- What it does: keeps a camera window in its seat at the front of an underwater camera head.
- Window: sapphire, 36 mm across, 5 mm thick. It lies on an O-ring that stands 0.45 mm proud of the recess floor until it is squeezed.
- Recess in the aluminium face plate: 42 mm across, floor 8 mm below the crown of the face.
- View: the hole behind the window is 25 mm across, and the wide-angle lens sits close behind it.
- No room for screws round the recess.
- Load: at depth the sea holds the window in. In air this part alone squeezes the O-ring, with up to about 200 N.
- Sea water. 150 a year.

With no room for screws, a press fit has to hold the window. The ring is 42.05 mm outside in a 42 mm recess. With its 2.9 mm wall, that interference gives roughly 11 MPa on the joint and about 1 kN of grip, several times what the O-ring pushes back.

The bore is 36.2 mm, so the sapphire is never pinched at its rim. A lip 1.2 mm thick reaches in over the window to 33 mm. Its edge lies 4 mm outside that of the hole behind, to leave the view free. The ring is 6.2 mm high and sits below the crown of the face.

It is turned from 6061-T6 bar, the face plate's own kind of metal, so the pair does not corrode each other. Outside, bore and lip come from one chucking before parting off, which keeps the wall even. A 0.5 mm chamfer starts it into the recess.

The part in build123d (millimetres):

```python
"""Bezel. Pressed in, it keeps the window down on its O-ring until the sea does."""

import math
from build123d import *

WINDOW_D = 36
WINDOW_T = 5
BEZEL_D = 42


def sin(degrees):
    return math.sin(math.radians(degrees))


def tan(degrees):
    return math.tan(math.radians(degrees))


def corners(points):
    """A closed chain through points (u, v) or (u, v, r): r > 0 rounds that corner, r < 0 chamfers it. Gives (entry, middle of the arc or None, exit) for each."""
    chain = []
    for before, here, after in zip(points[-1:] + points[:-1], points, points[1:] + points[:1]):
        corner, r = Vector(*here[:2]), here[2] if len(here) > 2 else 0
        back, on = (Vector(*before[:2]) - corner).normalized(), (Vector(*after[:2]) - corner).normalized()
        half = back.get_angle(on) / 2
        run = r / tan(half) if r > 0 else -r
        middle = corner + (back + on).normalized() * (r / sin(half) - r) if r > 0 else None
        chain.append((corner + back * run, middle, corner + on * run))
    return chain


def outline(points, plane=Plane.XY):
    """The face inside corners(points), on a plane."""
    clockwise = sum(p[0] * q[1] - p[1] * q[0] for p, q in zip(points, points[1:] + points[:1])) < 0
    chain, edges = corners(points[::-1] if clockwise else points), []
    for (start, middle, end), (following, _, _) in zip(chain, chain[1:] + chain[:1]):
        if middle is not None:
            edges.append(Edge.make_three_point_arc(start, middle, end))
        elif (end - start).length > 1e-6:
            edges.append(Edge.make_line(start, end))
        if (following - end).length > 1e-6:
            edges.append(Edge.make_line(end, following))
    return plane * Face(Wire(edges))


def half_section(points):
    """The half section (radius, z) of a round piece."""
    return outline(points, Plane.XZ)


BEZEL_H = WINDOW_T + 1.2
BEZEL = [(WINDOW_D / 2 + 0.1, 0), (BEZEL_D / 2 + 0.025, 0, -0.5), (BEZEL_D / 2 + 0.025, BEZEL_H, -0.3), (WINDOW_D / 2 - 1.5, BEZEL_H), (WINDOW_D / 2 - 1.5, WINDOW_T), (WINDOW_D / 2 + 0.1, WINDOW_T)]

with BuildPart() as bezel:
    revolve(half_section(BEZEL), Axis.Z)

result = bezel.part
```
